- Body of an optical encoder behind a motor's brake. Heights are in mm from its mounting face.
- Bearings: two 6802 (15 × 24 × 5) with a 0.2 shim between their outer rings, bonded in, upper face at 12.
- Mounting: a flat spring with two M3 screws on a 46 circle, at 45 and 225 degrees.
- Sensor board: lies at 12, square to the bearings. Two 2 mm dowels at (−20, ±7.2); two M2 screws at 29 radius, at 152 and 208 degrees.
- Moulded ring: 68.9 bore, slips 4.3 over the upper end onto an O-ring of 66 × 1.5. Three M2.5 screws on a 60 circle, at 0, 120 and 240 degrees.
- Brake dust must stay out; up to 115 °C.
- Cables leave 80 across.
- 3,000 a year.

Many small bosses on a thin floor suit pressure die casting, in A380. The bearing seat, the board's face and the lip are turned in one set-up, so the sensor lies square to the disc's axis.

The seat is 24.03 mm, a gap for adhesive, because pressing would distort such thin rings. It ends on a 21 mm shoulder at 1.8 mm, which leaves room for both bearings and the shim below the face at 12.

The outside is 72 mm, turned down to 68.6 over the top 4.5 mm for the moulded ring. A groove of 66.4 mm squeezes the O-ring by 0.25 mm.

Each screw and dowel has its own boss. Those for the spring's screws rise to 10 mm, so that 1.25 mm of metal closes each hole off from the clean side.

The model, in build123d:

```python
"""Encoder housing."""

import functools
import math
from build123d import *

COARSE = {2: 0.4, 2.5: 0.45, 3: 0.5, 4: 0.7, 5: 0.8, 6: 1}  # ISO 261 pitches
FINE_STOCK = 0.6
DOWEL_D = 2
DOWEL_L = 6
DOWEL_DRILL = 1.9
ENCODER_BEARING = (15, 24, 5, 17.9)  # 6802, sealed on both sides
LEAF_PCD = 46
LEAF_M = 3
LEAF_THREAD = 6.5
LEAF_BOSS_H = 8.5  # closes the leaf screws' holes off from the disc's room
ENCODER_D, ENCODER_ID, ENCODER_H, FLOOR_Z, FLOOR_T = 72, 63.5, 12, 1.5, 3
LIP_D, LIP_H, NEST_D, NEST_SHOULDER, NEST_GATE = 68.6, 4.5, 30, 21, 2  # the die fills through the bearings' shoulder
SHIM_T = 0.2
NEST_Z = ENCODER_H - 2 * ENCODER_BEARING[2] - SHIM_T
DUST_GROOVE_D = 66.4
DUST_GROOVE_W = 2
DUST_GROOVE_Z = 9
NEST_BORE = ENCODER_BEARING[1] + 0.03
BOARD_PCD = 60
BOARD_M = 2.5
BOARD_THREAD = 6.5
DETECTOR_T = 1
DETECTOR_M, DETECTOR_THREAD, DETECTOR_SCREW_R, DETECTOR_ANGLE, DETECTOR_DOWEL = 2, 5, 29, 28, (20, 7.2)  # its screws stand outside the disc
UP, DOWN = (Align.CENTER, Align.CENTER, Align.MIN), (Align.CENTER, Align.CENTER, Align.MAX)


def tan(degrees):
    return math.tan(math.radians(degrees))


def polar(r, degrees):
    return r * math.cos(math.radians(degrees)), r * math.sin(math.radians(degrees))


def circle(diameter, count, start):
    return [polar(diameter / 2, start + 360 * k / count) for k in range(count)]


def lift(points, z):
    return [(x, y, z) for x, y in points]


def under(points, z):
    """Places on a face that looks toward -z."""
    return [Location((x, y, z), (180, 0, 0)) for x, y in points]


def outline(points, plane=Plane.XZ):
    """A closed sketch; a third number rounds that corner."""
    with BuildSketch(plane) as sketch:
        with BuildLine():
            Polyline(*[p[:2] for p in points], close=True)
        make_face()
        for p in points:
            if len(p) > 2:
                fillet(sketch.vertices().sort_by_distance((p[0], p[1], 0))[0], p[2])
    return sketch.sketch


def tap_drill(m):
    return round(m - COARSE[m], 2)


def drill_depth(m, thread):
    return thread + 3 * COARSE[m]


def drilled(d, depth):
    """A blind hole down from z = 0, with the drill's point."""
    with BuildPart() as hole:
        revolve(outline([(0, 0), (d / 2, 0), (d / 2, -depth), (0, -depth - d / 2 / tan(59))]), Axis.Z)
    return hole.part


def tapped(m, thread):
    with BuildPart() as hole:
        add(drilled(tap_drill(m), drill_depth(m, thread)))
        Cylinder(m / 2, thread, align=DOWN)
    return hole.part


def reamed(depth):
    """A dowel's blind hole."""
    with BuildPart() as hole:
        add(drilled(DOWEL_DRILL, depth + 1))
        Cylinder(DOWEL_D / 2, depth + 0.5, align=DOWN)
    return hole.part


LEAF_SCREWS = circle(LEAF_PCD, 2, 45)
BOARD_SCREWS = circle(BOARD_PCD, 3, 0)
DETECTOR_SCREWS = [polar(DETECTOR_SCREW_R, 180 + side * DETECTOR_ANGLE) for side in (-1, 1)]
DETECTOR_DOWELS = [(-DETECTOR_DOWEL[0], side * DETECTOR_DOWEL[1]) for side in (-1, 1)]


@functools.cache
def encoder_casting():
    """The encoder's housing as it leaves the die, which parts at the floor."""
    top, floor, seat, waist = ENCODER_H + FINE_STOCK, FLOOR_Z + FLOOR_T, ENCODER_BEARING[1] / 2 - FINE_STOCK, NEST_SHOULDER / 2 - FINE_STOCK
    with BuildPart() as casting:
        revolve(outline([(waist, 0), (NEST_D / 2, 0), (NEST_D / 2 + 0.3, FLOOR_Z), (ENCODER_D / 2, FLOOR_Z), (ENCODER_D / 2 - 0.3, top), (ENCODER_ID / 2, top),
                         (ENCODER_ID / 2 - 0.5, floor, 1), (NEST_D / 2 + 0.5, floor, 1), (NEST_D / 2, top), (seat, top), (seat - 0.4, NEST_GATE + FINE_STOCK),
                         (waist, NEST_GATE + FINE_STOCK)]), Axis.Z)
        with Locations(lift(LEAF_SCREWS, FLOOR_Z)):
            Cone(LEAF_M + 0.3, LEAF_M + 0.5, FLOOR_Z, align=DOWN)
            Cone(LEAF_M + 0.5, LEAF_M + 0.1, LEAF_BOSS_H, align=UP)
        with Locations(lift(BOARD_SCREWS + DETECTOR_SCREWS, FLOOR_Z)):
            Cone(BOARD_M + 1.3, BOARD_M + 0.7, top - FLOOR_Z, align=UP)
        with Locations(lift(DETECTOR_DOWELS, FLOOR_Z)):
            Cone(DOWEL_D + 1, DOWEL_D + 0.4, top - FLOOR_Z, align=UP)
    return casting.part


seat = NEST_BORE / 2
with BuildPart() as housing:
    add(encoder_casting())
    revolve(outline([(0, 0), (NEST_SHOULDER / 2, 0), (NEST_SHOULDER / 2, NEST_Z), (seat, NEST_Z), (seat, ENCODER_H - 0.3), (seat + 0.3, ENCODER_H),
                     (LIP_D / 2 - 0.3, ENCODER_H), (LIP_D / 2, ENCODER_H - 0.3), (LIP_D / 2, ENCODER_H - LIP_H), (ENCODER_D, ENCODER_H - LIP_H),
                     (ENCODER_D, ENCODER_H + 2), (0, ENCODER_H + 2)]), Axis.Z, mode=Mode.SUBTRACT)
    revolve(outline([(DUST_GROOVE_D / 2, DUST_GROOVE_Z), (ENCODER_D, DUST_GROOVE_Z), (ENCODER_D, DUST_GROOVE_Z + DUST_GROOVE_W),
                     (DUST_GROOVE_D / 2, DUST_GROOVE_Z + DUST_GROOVE_W)]), Axis.Z, mode=Mode.SUBTRACT)
    with Locations(under(LEAF_SCREWS, 0)):
        add(tapped(LEAF_M, LEAF_THREAD), mode=Mode.SUBTRACT)
    with Locations(lift(BOARD_SCREWS, ENCODER_H)):
        add(tapped(BOARD_M, BOARD_THREAD), mode=Mode.SUBTRACT)
    with Locations(lift(DETECTOR_SCREWS, ENCODER_H)):
        add(tapped(DETECTOR_M, DETECTOR_THREAD), mode=Mode.SUBTRACT)
    with Locations(lift(DETECTOR_DOWELS, ENCODER_H)):
        add(reamed(DOWEL_L - DETECTOR_T), mode=Mode.SUBTRACT)

result = housing.part
```
